Behind the upper arm of a desktop robot, this link keeps the tool level by joining the turret to a pair of swinging plates at the elbow, and it hides the tool's lead: five cores of 1.3 mm, side by side. It turns through 90° on two 4 mm pins 150 mm apart, the lower held between faces 43 mm apart and the upper between faces 24.6 mm apart, and pushes or pulls with up to 22 N. The arm's surface comes within 9.3 mm of the line between the pins, guests see the rear side, and the lead must be laid in from there once the bearings are fitted; 3,000 are needed a year.

Strength hardly matters: 22 N gives only a few MPa in the thinnest section. The lead and the bearings decide the shape.

- **Channel:** a trough 5.6 mm deep, open to the rear, takes the lead from outside, and a screwed-on cover closes it. A tube would need the lead threaded through. The trough also draws from a two-part die, so it is cast in A380 with a 1.8 mm floor.
- **Forked ends:** each pin runs in two bearings of 4 × 9 × 4 mm, one in each ear. The lead passes between the ears, over the pin.
- **Crank:** the body lies 2.3 mm behind the pins' line. That leaves 4 mm over the lower pin, and 1.7 mm over the upper one.
- **Width:** 29 mm below, for widely spaced bearings, and 24.6 mm at the top to fit between the plates. Below, a collar on the pin and a loose spacer, each 7 mm long, fill the room between the bearings and the faces.

Bearing seats are bored from both sides after casting. Six holes in the floor take the cover's screws.

The part in CadQuery (millimetres):

```python
"""Rear rod, lying along x: the lower pin is at the origin, the upper one at x = 150, and y points to the rear."""

from math import asin, atan2, cos, degrees, radians, sin, sqrt, tan
import cadquery as cq

LINK = 150  # upper arm, forearm and both rods, between pivots
GATE_FLAT = 0.4  # where a round casting is gated and trimmed
LEAD = 0.3  # lead-in chamfer of bores and shaft ends
BEARINGS = {"684": (4, 9, 4)}
SEAT_GRIP = 0.01
FLOAT = 0.15
EAR_R = 6
EAR_Z = (6.3, 12.3)
ROD_DEPTH = 7.4
ROD_WALL = 2
ROD_FLOOR = 1.8
ROD_SCREW_Z = 6.6
HALF = 14.5  # half width
KINK = (126, 2.3)  # the centre line runs along x up to here, then straight to the far pivot
END = (LINK, 0)
SCREWS = (30, 70, 110)  # places of the cover's screws
BEND_R = 9  # of the centre line at the kink
DRAFT = 1

SLOPE = degrees(atan2(END[1] - KINK[1], END[0] - KINK[0]))
LOW, HIGH = -EAR_R - 1, KINK[1] + EAR_R + 1


def polar(r, angle, at=(0, 0)):
    return at[0] + r * cos(radians(angle)), at[1] + r * sin(radians(angle))


def bend(offset):
    """Start, middle and end of the arc at the kink, with the centre line moved toward the cover by offset."""
    centre = (KINK[0] - BEND_R * tan(radians(-SLOPE / 2)), KINK[1] - BEND_R)
    return [polar(BEND_R + offset, 90 + turn, centre) for turn in (0, SLOPE / 2, SLOPE)]


def both_sides(corners, round_from, round_to):
    """Half an outline and its mirror image in the x axis, rounded at the corners between two places along x."""
    points = [(x, -z) for x, z in corners] + [(x, z) for x, z in corners[::-1]]
    return (
        cq.Sketch()
        .polygon([*points, points[0]])
        .vertices(cq.selectors.BoxSelector((round_from, -50, -1), (round_to, 50, 1)))
        .fillet(8)
    )


# side view: the bent band with a round ear at each end
under, top = KINK[1] - ROD_DEPTH / 2, KINK[1] + ROD_DEPTH / 2
flat_x = GATE_FLAT / 3 - EAR_R
flat_y = sqrt(EAR_R**2 - flat_x**2)
low_bend, high_bend = bend(-ROD_DEPTH / 2), bend(ROD_DEPTH / 2)
neck = 180 - degrees(asin(ROD_DEPTH / 2 / EAR_R))
side = (
    cq.Workplane("XY")
    .moveTo(sqrt(EAR_R**2 - under**2), under)
    .threePointArc((0, -EAR_R), (flat_x, -flat_y))
    .lineTo(flat_x, flat_y)
    .threePointArc(polar(EAR_R, 135), (0, top))
    .lineTo(*high_bend[0])
    .threePointArc(high_bend[1], high_bend[2])
    .lineTo(*polar(EAR_R, SLOPE + neck, END))
    .threePointArc(polar(EAR_R, SLOPE, END), polar(EAR_R, SLOPE - neck, END))
    .lineTo(*low_bend[2])
    .threePointArc(low_bend[1], low_bend[0])
    .close()
    .extrude(HALF, both=True)
)

# seen from the cover: the rod narrows to its ears at the far end
plan = (
    cq.Workplane(cq.Plane((0, LOW, 0), (1, 0, 0), (0, 1, 0)))
    .placeSketch(
        both_sides(
            [(-20, HALF), (LINK - 24, HALF), (LINK - 8, EAR_Z[1]), (LINK + 20, EAR_Z[1])],
            LINK - 25,
            LINK - 7,
        )
    )
    .extrude(HIGH - LOW, taper=DRAFT)
)

# channel, open toward the cover
inset = ROD_WALL + 0.4
wide, narrow = HALF - inset, EAR_Z[1] - inset
channel_end = LINK - EAR_R - 3
end_z = wide + (narrow - wide) * (channel_end - (LINK - 24)) / 16
floor_offset = ROD_FLOOR - ROD_DEPTH / 2
floor_bend = bend(floor_offset)
floor_end = polar(12, SLOPE, polar(floor_offset, SLOPE + 90, END))
above_floor = (
    cq.Workplane("XY")
    .moveTo(-12, KINK[1] + floor_offset)
    .lineTo(*floor_bend[0])
    .threePointArc(floor_bend[1], floor_bend[2])
    .lineTo(*floor_end)
    .lineTo(floor_end[0], 2 * ROD_DEPTH)
    .lineTo(-12, 2 * ROD_DEPTH)
    .close()
    .extrude(HALF, both=True)
)
channel = (
    cq.Workplane("XZ", origin=(0, HIGH, 0))
    .placeSketch(
        both_sides(
            [
                (-20, EAR_Z[0]),
                (EAR_R + 3, EAR_Z[0]),
                (EAR_R + 3, wide),
                (LINK - 24, wide),
                (channel_end, end_z),
                (channel_end, EAR_Z[0]),
                (LINK + 20, EAR_Z[0]),
            ],
            LINK - 25,
            LINK - 23,
        )
    )
    .extrude(HIGH - LOW, taper=DRAFT)
    .intersect(above_floor)
)

casting = side.intersect(plan).cut(channel)

# gaps between the ears
for x in (0, LINK):
    gap = (
        cq.Workplane("XZ", origin=(x, HIGH + 1, 0))
        .rect(2 * (EAR_R + 1.5), 2 * (EAR_Z[0] + 0.3))
        .extrude(HIGH + 1 - LOW, taper=DRAFT)
    )
    casting = casting.cut(gap)

result = casting

# bearing seats, with a clearance hole through each ear
seat_r = (BEARINGS["684"][1] - SEAT_GRIP) / 2
for x, ear in ((0, HALF), (LINK, EAR_Z[1])):
    shoulder = ear - FLOAT - BEARINGS["684"][2]  # that a bearing is pressed against
    face = ear - (EAR_R + 1) * tan(radians(DRAFT))
    bore = (
        cq.Workplane("XZ", origin=(x, 0, 0))
        .polyline(
            [
                (0, face + 0.2),
                (seat_r + LEAD + 0.2, face + 0.2),
                (seat_r, face - LEAD),
                (seat_r, shoulder),
                (7.2 / 2, shoulder),
                (7.2 / 2, EAR_Z[0] - 0.3),
                (0, EAR_Z[0] - 0.3),
            ]
        )
        .close()
        .revolve(360, (0, 0, 0), (0, 1, 0))
    )
    result = result.cut(bore).cut(bore.mirror("XY"))

# holes for the cover's screws
screw_holes = (
    cq.Workplane("XZ")
    .pushPoints([(x, s * ROD_SCREW_Z) for x in SCREWS for s in (-1, 1)])
    .circle(2.4 / 2)
    .extrude(3, both=True)
)
result = result.cut(screw_holes)
```
